Two of these go in each aircraft, 300 a year. Each one takes the bolts of a sprung landing bow inside the belly.

The block fills the gap between the pod's formed belly skin and a flat plywood floor above it. The gap is 15.5 mm high on the centreline and about 11 mm at 45 mm to either side. Lengthwise there is 49 mm of room at the rear bow, 22 mm of it behind the bow's station, on which the block is centred.

The bow comes up from outside with four M5 bolts, at ±12 mm lengthwise and ±28 mm across, measured on the bow's upper face. The middle of that face lies 2 mm behind the station and 6 mm below the belly's outside. Their axes lean 9° in the lengthwise plane, because the legs rake aft.

Taking the bow as stiff, a touchdown on one leg pulls about 620 N on a bolt by the time the leg itself yields. The bolts must come out on site again and again. Fuel may drip nearby.

The block must follow a curved belly below and a flat floor above, and hold threads that lean 9°. Printing in PA12 gives all three in one step, and the nylon stands fuel.

Repeated removal rules out threads in plastic, so each bolt gets a metal insert. A sound knurl holds the pull: 620 N over π x 6 x 8 = 151 mm² is 4 MPa of shear, where printed PA12 stands about 25. But an insert that had worked loose would be drawn out the way it went in. I therefore fit the inserts from above: each sits in a 6 mm hole on a shoulder, with a 5.2 mm hole below for the bolt. The load presses the insert onto solid nylon. The shoulder is only 0.4 mm wide, though: on its 7 mm² alone, 620 N makes 88 MPa, and PA12 yields at about 50. It backs up the knurl and can't replace it, so each insert must sit tight before the block is bonded in, as the floor then covers it.

The block is 42 x 90 mm, which puts material all round the bolts and gives broad bonding faces on belly and floor. The middle carries no bolt, so a window of 34 x 40 mm saves weight. The strips left beside it keep the two ends in line while the block is bonded.

CAD program (CadQuery, mm):

```python
"""Gear block. Bonded between belly and floor. x runs forward from the bow's station; z = 0 is the parting of the pod's hull and hatch, 132 above the belly's outside."""

import math
import cadquery as cq

PLY = 3
INSERT_LENGTH = {3: 4, 4: 6, 5: 8, 6: 10}
POD_HALF, KEEL, POD_WALL, POD_DRAFT = 108, -132, 1.5, 3
KEEL_FULL = 3  # power of the superellipse
FLOOR_Z = -112
BOW_RAKE = 9
BOW = cq.Location((-2, 0, KEEL - 6), (0, BOW_RAKE, 0))  # the middle of its upper face, from its station in the pod
BOW_BOLTS = [(x, y) for x in (12, -12) for y in (28, -28)]
SIDES = (1, -1)


def arch(half, high, full):
    """Half a superellipse across x, from the left side to the right, leaning in by the draft: its points and end tangents."""
    lean = math.tan(math.radians(POD_DRAFT)) * abs(high)
    turns = [k * math.pi / 400 for k in range(401)]
    rise = [abs(math.sin(t)) ** (2 / full) if 0 < k < 400 else 0 for k, t in enumerate(turns)]
    fine = [cq.Vector((half - lean * r) * math.copysign(abs(math.cos(t)) ** (2 / full), math.cos(t)), high * r, 0) for t, r in zip(turns, rise)]
    run = [0]
    for a, b in zip(fine, fine[1:]):
        run.append(run[-1] + (b - a).Length)
    points = [fine[0]]
    for k in range(1, 16):
        s = run[-1] * k / 16
        i = sum(r <= s for r in run) - 1
        points.append(fine[i] + (fine[i + 1] - fine[i]) * ((s - run[i]) / (run[i + 1] - run[i])))
    points.append(fine[-1])
    ways = [cq.Vector(-lean, way * high, 0).normalized() * (run[-1] / 16) for way in SIDES]
    return points, ways


def pod_barrel(x0, x1, inset=0.0):
    """The hull's side of the pod's barrel."""
    points, ways = arch(POD_HALF - inset, KEEL + inset, KEEL_FULL)
    return (
        cq.Workplane("YZ", origin=(x0, 0, 0))
        .spline(points, tangents=ways, parameters=[float(k) for k in range(17)], scale=False)
        .close()
        .extrude(x1 - x0)
    )


GEAR_INSERT_Z = 20.5  # above the bow; the inserts go in from above, so that the bolts pull them onto their shoulders

top = cq.Workplane("XY", origin=(0, 0, FLOOR_Z - PLY))
window = top.rect(34, 40).extrude(-20).edges("|Z").fillet(6)
bow = cq.Workplane(cq.Plane(BOW))
bolts = bow.pushPoints(BOW_BOLTS).circle(5.2 / 2).extrude(30)
inserts = (
    bow.workplane(offset=GEAR_INSERT_Z - INSERT_LENGTH[5])
    .pushPoints(BOW_BOLTS)
    .circle(6 / 2)
    .extrude(20)
)

result = (
    top.rect(42, 90)
    .extrude(-20)
    .edges("|Z")
    .fillet(6)
    .cut(window)
    .intersect(pod_barrel(-50, 50, POD_WALL + 0.05))
    .cut(bolts)
    .cut(inserts)
)
```
